The side skins of a wafer dryer hang from screws at the top. Near the floor, each must be held against the frame without visible screws, by two catches on its inner face.

- Datum: the skin's inner face, and the top of the lowest frame rail.
- The rail is 30 mm wide and touches the skin. Just inside it stands the rim of a drip tray, equally high, with its inner face 32.5 mm from the skin. The catch reaches over both.
- The skin is 10 mm polypropylene. Against the frame, its lower end moves 0.23 mm per kelvin; allow 8 K either way, plus 2 mm of welding error.
- To remove the skin, a fitter lifts it 19.7 mm and pulls it outward.
- Someone may pull the lower edge outward with 100 N at one catch.
- Water may stand in the tray.
- 160 a year.

A catch that only hooks over the rail lets the skin grow and lift off, yet stops it from swinging out. I mill it from 20 mm polypropylene, the skin's own material, so that it can be welded on with hot gas and no screw shows.

Its fillet clears the tray's rim by 3.9 mm. Growth takes 8 x 0.23 = 1.8 mm and welding error 2, so it never carries the skin. The toe hangs 33 mm from the skin, 0.5 mm clear of the tray's rim, and reaches 15 mm below the rail's top. The 19.7 mm lift frees it with 4.7 mm to spare.

A lead-in of 3 x 6 mm guides the toe over the rim when the skin is hung.

The toe is 8 mm thick. A 100 N pull, 15 mm below the arm, gives 100 x 15 / (20 x 8² / 6) = 7 MPa, which polypropylene stands. A 4 mm fillet eases the inner corner.

CAD program (build123d, mm):

```python
"""Tray hook."""

from build123d import *

WIDTH = 500
SKIN = 10
INNER_X = WIDTH / 2 - SKIN
TUBE = 30
HOOK_T, HOOK_ARM, HOOK_TOE, HOOK_LEAD, HOOK_FILLET = 20, 15, (8, 15), (3, 6), 4
HOOK_FLOAT = 6
HOOK_PLAY = 0.5
TRAY = (418, 676, 30)
TRAY_T = 1.5
HOOK_REACH = {"Side hook": TUBE, "Tray hook": INNER_X - TRAY[0] / 2 + TRAY_T}  # the lowest reach over the tray's rim too
name = "Tray hook"

(toe, lap), reach = HOOK_TOE, HOOK_REACH[name] + HOOK_PLAY
with BuildPart() as hook:  # welded to a side at x = 0, it holds that against the rail whose top lies on y = 0
    with BuildSketch() as outline:
        Polygon((0, HOOK_FLOAT), (reach, HOOK_FLOAT), (reach, HOOK_LEAD[1] - lap), (reach + HOOK_LEAD[0], -lap), (reach + toe, -lap), (reach + toe, HOOK_FLOAT + HOOK_ARM),
                (0, HOOK_FLOAT + HOOK_ARM), align=None)
        fillet(outline.vertices().sort_by_distance((reach, HOOK_FLOAT))[0], HOOK_FILLET)
    extrude(amount=HOOK_T / 2, both=True)

result = hook.part
```
